- Joins a model car's steering servo horn to its drag link.
- The horn is 1.3 mm thick where the stud passes, with a 1.65 mm hole, and is clamped by an M1.6 nut 1.3 mm high.
- The ball's centre must stand 2.7 mm from the horn's face, in line with the link.
- The link ends in a snap-on plastic cup for a 2.4 mm ball. The cup's rim reaches 0.8 mm past the ball's centre towards the horn, and leans by about 5 degrees.
- The link pulls across the stud with up to 12 N at the end of the servo's swing.
- It must be held by a spanner while the nut is tightened.
- Dry, dusty use. 300 a year.

At 300 a year a heading tool wouldn't pay, so the stud is turned from hexagonal brass bar. The bar's own 2.5 mm flats are left as the spanner grip.

- The threaded shank is 3 mm long. The horn and nut take 2.6 mm, which leaves 0.4 mm showing.
- It has no relief groove behind the hexagon, as that length lies inside the horn.
- The hexagon is 0.8 mm thick and seats on the horn's face, 2.7 mm from the ball's centre. Its top is 1.1 mm below the cup's rim, so the cup can lean freely.
- The neck is 1.2 mm, half the ball's diameter, which leaves the cup a lip to snap over. It is the slimmest section outside the clamped joint: 12 N × 1.9 mm = 23 N mm over 0.17 mm³ is about 135 MPa, which free-cutting brass bears.

CAD program (CadQuery, mm):

```python
"""Horn stud. Long enough for a nut behind the horn.

The ball's centre is the origin and the thread points down; the horn's face is at z = -2.7.
"""

import math

import cadquery as cq

M16 = 1.6
BALL_D = 2.4
NECK_D = 1.2
STUD_HEX = 2.5
STUD_HEX_T = 0.8
STUD_REACH = 2.7
HORN_STUD_THREAD = 3

shank = HORN_STUD_THREAD

r, neck, tip = BALL_D / 2, NECK_D / 2, -STUD_REACH - shank
pin = (
    cq.Workplane("XZ")
    .polyline([(0, 0), (neck, 0), (neck, -STUD_REACH), (M16 / 2, -STUD_REACH), (M16 / 2, tip + 0.2), (M16 / 2 - 0.2, tip), (0, tip)])
    .close()
    .revolve(360, (0, 0, 0), (0, 1, 0))
)
hexagon = (
    cq.Workplane("XY")
    .workplane(offset=-STUD_REACH)
    .polygon(6, STUD_HEX / math.cos(math.pi / 6))
    .extrude(STUD_HEX_T)
)
stud = cq.Workplane("XY").sphere(r).union(pin).union(hexagon)

result = stud
```
